When a lifting vehicle brakes, its raised deck pushes sideways. Four upright rods take that push, so that the lifting screws need not.

All heights are measured down from the deck pad's underside, with the deck lowered.
- The rod's top stands against the pad, 8 mm thick with an 11 mm hole. The screw enters from above.
- It slides in a lined bush, bore 25.06 mm, from 61 to 86 mm down. The bush stays still while the deck rises 60 mm.
- The bush's housing ends 138 mm down. A 6 mm stop washer with an 11 mm hole, on the rod's lower end, must meet it after 65 mm of lift.
- Side load 0.23 kN per rod: 565 kg at 1.6 m/s², shared by four.
- Dry and indoors, with no regular greasing.
- 800 a year.

A lined bush that is never greased wants a hard, smooth partner, so the rod is cut from 25 mm hardened and ground shafting. Its running surface is bought finished; the shop only cuts, chamfers and taps.

The length follows from the upper stop: 138 + 65 = 203 mm.

With the deck up, the bush's middle is 133.5 mm below the pad. The bending moment is 0.23 kN × 133.5 mm = 31 N m, which gives about 21 MPa where the tapped hole weakens the top. The end face must resist the same moment: over its 11.5 mm radius inside the chamfer that is 2.7 kN, well within an M10 screw's clamping force.

Both ends have the same M10 thread, 22 mm deep, so the rod fits either way up. An M10 × 25 screw engages 17 mm through the pad and 19 mm through the washer. The 1 mm chamfers lead the rod into its bush.

The part in build123d (millimetres):

```python
"""Guide rod. Its lower end lies on z = 0; its top, at z = 203, meets the deck pad's underside."""

import math
from build123d import *

RIM_Z = 500
TUBE = 40
PAD_T = 8
CASTOR_PAD_T = 10
CAP_T = 12
CASTOR_H = 128
RISER_T = 20
RAIL_Z = CASTOR_H + CASTOR_PAD_T + RISER_T
RAIL_TOP = RAIL_Z + TUBE
POST_L = 118
LIFT_Z = RAIL_TOP + POST_L + CAP_T  # lower end of the bush's housing
SHAFT_CHAMFER = 1
STROKE = 60
OVERRUN = 5
ROD_D = 25
ROD_THREAD = 22
ROD_Z = LIFT_Z - STROKE - OVERRUN
DECK_Z = RIM_Z + 14
BEAM_Z = DECK_Z - TUBE
DECK_PAD_Z = BEAM_Z - PAD_T
PITCH = {3: 0.5, 4: 0.7, 5: 0.8, 6: 1, 8: 1.25, 10: 1.5, 12: 1.75}
UP = (0, 0, 1)
DOWN = (0, 0, -1)


def facing(origin, z, x=None):
    return Location(Plane(origin, x_dir=x, z_dir=z))


def contour(steps):
    """(diameter, z) corners of a turned piece; a third number chamfers that corner."""
    points = []
    for k, (d, z, *cut) in enumerate(steps):
        if not cut:
            points.append((d, z))
            continue
        for other in (steps[k - 1], steps[(k + 1) % len(steps)]):
            run = math.hypot((other[0] - d) / 2, other[1] - z)
            points.append((d + (other[0] - d) * cut[0] / run, z + (other[1] - z) * cut[0] / run))
    return points


def half_section(steps):
    with BuildSketch(Plane.XZ) as half:
        with BuildLine():
            Polyline([(d / 2, z) for d, z in contour(steps)], close=True)
        make_face()
    return half.sketch


def drill_depth(m, depth):
    return depth + 3 * PITCH[m]


def tapped(m, depth):
    """A blind thread, going down from z = 0."""
    core, deep = m - PITCH[m], drill_depth(m, depth)
    with BuildPart() as hole:
        revolve(half_section([(0, 0), (m, 0), (m, -depth), (core, -depth), (core, -deep), (0, -deep - 0.3 * core)]), Axis.Z)
    return hole.part


d = ROD_D
length = DECK_PAD_Z - ROD_Z
m = 10
thread = ROD_THREAD

with BuildPart() as shaft:
    revolve(half_section([(0, 0), (d, 0, SHAFT_CHAMFER), (d, length, SHAFT_CHAMFER), (0, length)]), Axis.Z)
    with Locations(facing((0, 0, length), UP), facing((0, 0, 0), DOWN)):
        add(tapped(m, thread), mode=Mode.SUBTRACT)

result = shaft.part
```
